Where a gantry's leg meets the underside of its beam, the corner has to stay square under load. The leg is a 40 mm square steel tube with a 4 mm wall and 4 mm corner radii; the beam is a steel channel 126 wide. Taking the inside corner as zero, a side pusher loads the leg outward with 402 N at 192 mm down. The stiffener may reach 140 down the leg, where the pusher's mount begins, and 170 along the beam, and must pass over the weld that already fills the corner. Twelve are needed each year.

I take the leg as free at its foot, which is the safe assumption. Without a stiffener, its bending moment at the beam would then be 402 × 192 = 77 N m. A stiffener that ends 100 down the leg moves the critical section there, where the lever is 92 mm and the moment 37 N m: less than half.

I make it from 10 mm S235, laser-cut and welded in. That thickness sits well inside the leg's 32 mm flat and leaves room for a fillet on each side.

It runs 80 along the beam and 100 down the leg, with a sloping free edge between. Both ends are left 20 mm blunt, since a sharp tip would burn away in the weld. The inner corner is clipped by 10 to clear the existing weld. A 35 mm hole is centred 30 from both welded edges.

The model, in CadQuery:

```python
"""Gusset."""

import cadquery as cq

GUSSET_W, GUSSET_H, GUSSET_LAND, GUSSET_CLIP, GUSSET_HOLE, GUSSET_HOLE_AT = 80, 100, 20, 10, 35, 30
GUSSET_T = 10


def gusset_outline():
    return (
        cq.Workplane("XY")
        .polyline([
            (GUSSET_CLIP, 0),
            (GUSSET_W, 0),
            (GUSSET_W, GUSSET_LAND),
            (GUSSET_LAND, GUSSET_H),
            (0, GUSSET_H),
            (0, GUSSET_CLIP),
        ])
        .close()
        .moveTo(GUSSET_HOLE_AT, GUSSET_HOLE_AT)
        .circle(GUSSET_HOLE / 2)
    )


gusset = gusset_outline().extrude(GUSSET_T)

result = gusset
```
